This plate joins a gantry's overhead carriage to the bracket that hangs below it. Forty a year.

Datum: x = 0 in the middle, y = 0 at the front face of the bracket's upright, positive to the back.

Above: the carriage's two pads, within x = ±59 and y = -80 to 68, with M6 threads at x = ±53, y = -73 and 61, and 6 mm dowels standing out at x = ±53, y = -6.

Below: the upright, 20 thick, with M8 threads in its top edge at x = -30, 0 and 30, y = 10; and two ribs with M6 threads at x = ±30, y = 55. A cable arm, 50 wide and centred on y = 20, lies level with the carriage's pads and ends at x = -80. It has M6 clearance holes at x = -92 and -110.

The printing force, 1,390 N upwards, tips the joint with 202 Nm fore and aft and 431 Nm sideways. Carriage and upright are 20 mm apart.

The height is given, so this is a 20 mm plate, and the work is in placing screws from both sides. I mill it from 6061.

Screws for the upright and ribs go down from above, with their heads sunk: M8 by 9 and M6 by 7. Screws to the carriage come up from below through plain 6.6 holes. Two 6.05 holes slip over the dowels and bring the bracket back to its place after service.

Fore and aft, 202 Nm over 134 and half the push press the plate against the carriage with 2.2 kN at the front pair of screws. They stand 83 ahead of the M8 row, where the counterbores leave 82 of the 126 width. That is 33 MPa, or about 95 with the sideways tilt.

The carriage covers the middle, so the cable arm gets a tab of its own on the left. It reaches to x = -120, is as wide as the arm, and has two M6 threads.

The part in FreeCAD (millimetres):

```python
"""Hanger top."""

import FreeCAD as App
import Part
from FreeCAD import Vector

UP, DOWN = Vector(0, 0, 1), Vector(0, 0, -1)
SIDES = (-1, 1)
CLEAR = {3: 3.4, 4: 4.5, 5: 5.5, 6: 6.6, 8: 9, 10: 11}
SINK = {3: 6.5, 4: 8.5, 5: 9.5, 6: 11, 8: 14.5}
DOWEL_FREE = 6.05
RUNNER_X = 67
CARRIAGE_W = 118
WING_L = 148
WING_W = 12
WING_Y = (CARRIAGE_W - WING_W) / 2
WING_SCREWS = [(a * RUNNER_X, b * WING_Y) for a in SIDES for b in SIDES]
WING_DOWELS = [(0, b * WING_Y) for b in SIDES]
HANGER_OFFSET = -6
HANGER_T = 20
HANGER_TOP_T = 20
HANGER_RIB_X = 30
HANGER_RIB_TOP_SCREW = 55
HANGER_TOP_SCREWS = (-HANGER_RIB_X, 0, HANGER_RIB_X)
TROUGH_ARM = (50, 10)
TROUGH_ARM_BOLTS = (-92, -110)


def drill(shape, points, way, d, depth):
    """Holes in the face that looks along way."""
    return shape.cut([Part.makeCylinder(d / 2, depth, Vector(*p), way * -1) for p in points])


def counterbore(shape, points, way, m, through, sink):
    shape = drill(shape, points, way, CLEAR[m], through)
    return drill(shape, points, way, SINK[m], sink)


def about(middle, size):
    return middle - size / 2, middle + size / 2


def prism(points, start, end):
    """An outline through corners (x, y, radius), drawn along Z."""
    corners = [Vector(x, y, start) for x, y, r in points]
    solid = Part.Face(Part.makePolygon(corners + corners[:1])).extrude(Vector(0, 0, end - start))
    for radius in sorted({r for x, y, r in points}):
        middles = [Vector(x, y, (start + end) / 2) for x, y, r in points if r == radius]
        edges = [e for e in solid.Edges if any(e.CenterOfMass.distanceToPoint(m) < 0.01 for m in middles)]
        solid = solid.makeFillet(radius, edges)
    return solid


half, (front, rear), tab = CARRIAGE_W / 2 + 4, about(HANGER_OFFSET, WING_L), about(HANGER_T, TROUGH_ARM[0])
reach = TROUGH_ARM_BOLTS[1] - 10
plate = prism([(half, front, 5), (half, rear, 5), (-half, rear, 5), (-half, tab[1], 9), (reach, tab[1], 5), (reach, tab[0], 5), (-half, tab[0], 9), (-half, front, 5)], 0, HANGER_TOP_T)
plate = drill(plate, [(x, HANGER_T, HANGER_TOP_T) for x in TROUGH_ARM_BOLTS], UP, 6, HANGER_TOP_T)
plate = drill(plate, [(y, HANGER_OFFSET + x, 0) for x, y in WING_SCREWS], DOWN, CLEAR[6], HANGER_TOP_T)
plate = drill(plate, [(y, HANGER_OFFSET + x, 0) for x, y in WING_DOWELS], DOWN, DOWEL_FREE, HANGER_TOP_T)
plate = counterbore(plate, [(x, HANGER_T / 2, HANGER_TOP_T) for x in HANGER_TOP_SCREWS], UP, 8, HANGER_TOP_T, 9)
plate = counterbore(plate, [(a * HANGER_RIB_X, HANGER_RIB_TOP_SCREW, HANGER_TOP_T) for a in SIDES], UP, 6, HANGER_TOP_T, 7)

result = plate
Part.show(result)
```
